Please design a lid that keeps grease in and dirt out of a spring recess in a prosthetic knee. Datum is the knee axis. The recess, 38 mm across, is sunk in the flat face of a fork. That face is round, of 26.5 mm radius, and runs down into a plate from 28 mm ahead of the axis to 20 mm behind. Adhesive foam, 0.3 mm thick, lies on it. An arm swings over the lid, its underside 1.1 mm from the fork, and its 8 mm hub turns through on the axis. A lock knob's neck, 15 mm across, turns 2 mm behind and 38.3 mm below the axis. M2 threads lie 36 mm below it, 21 mm ahead and 14.5 mm behind. A rain gasket presses round the fork from 51 to 54 mm below the axis, and the lid must carry on under it. Quantity: 3,000 a year.

Between the foam and the swinging arm there is 0.8 mm. Sheet of 0.4 mm takes half of that and leaves 0.4 mm of running gap, which a moulded lid could hardly do. 5052 aluminium is laser-cut, brushed free of burrs and anodised; the lid is flat, so it needs no bend. Its outline follows the fork's face, which gives the adhesive foam its full width. The lower edge lies 55 mm below the axis, 1 mm past the rain gasket, so that water cannot get behind the lid at its end. The hub's hole is 8.6 mm, a gap of 0.3 mm all round, small enough to hold grease. The knob's hole is 16 mm, which leaves its neck free to turn. Two 2.2 mm holes take M2 screws, which hold the lid should the adhesive creep.

CAD program (build123d, mm):

```python
"""Spring lid."""

import math
from build123d import *

BUTTON_Y = -5
BUTTON_Z = -43
SPIRAL_R = 8
HOOK_R = 3
HOOK_X = math.sqrt((SPIRAL_R - HOOK_R) ** 2 - HOOK_R ** 2)
DRUM_CLEAR = 32.5
BOLT_Y = 2
BOLT_Z = -38.3
DIAL_NECK = 15
FORK_R = 26.5
RECESS_R = 20
FRAME_FRONT = -27
FRAME_BACK = 19
FORK_END = -86
CHANNEL_Y = 4.5
CHANNEL_W = 7
CHANNEL_END = -66
LID_T, LID_GASKET_T, LID_END, LID_SCREWS, BUTTON_HOLE = 0.4, 0.3, -55, [(-21, -36), (14.5, -36)], 7


def box_between(x0, y0, x1, y1, radius, mode=Mode.ADD):
    with Locations(((x0 + x1) / 2, (y0 + y1) / 2)):
        RectangleRounded(abs(x1 - x0), abs(y1 - y0), radius, mode=mode)


def fork_outline():
    with BuildSketch() as plate:
        Circle(FORK_R)
        Polygon((-FORK_R, 0), (FRAME_FRONT - 1, -DRUM_CLEAR), (FRAME_FRONT - 1, FORK_END), (FRAME_BACK + 1, FORK_END), (FRAME_BACK + 1, 0), align=None)
        fillet([v for v in plate.vertices() if abs(math.hypot(v.X, v.Y) - FORK_R) < 1e-3 and v.Y < -5], 3.2)
        fillet(plate.vertices().group_by(Axis.Y)[0], 6)
    return plate.sketch


def cable_way(mode=Mode.ADD):
    box_between(CHANNEL_Y - CHANNEL_W / 2, CHANNEL_END, CHANNEL_Y + CHANNEL_W / 2, -10, 3.2, mode)


s = -1
gasket = False

holes = [((BUTTON_Y, BUTTON_Z), BUTTON_HOLE)] if s > 0 else [((0, 0), 2 * HOOK_X + 0.6), ((BOLT_Y, BOLT_Z), DIAL_NECK + 1)]
with BuildPart() as part:
    with BuildSketch():
        add(fork_outline())
        split(bisect_by=Plane.XZ.offset(-LID_END), keep=Keep.BOTTOM)
        for at, d in (*holes, *((p, 2.2) for p in LID_SCREWS)):
            with Locations(at):
                Circle(d / 2, mode=Mode.SUBTRACT)
        if gasket:
            Circle(RECESS_R, mode=Mode.SUBTRACT)
            if s > 0:
                cable_way(Mode.SUBTRACT)
    extrude(amount=LID_GASKET_T if gasket else LID_T)

result = part.part
```
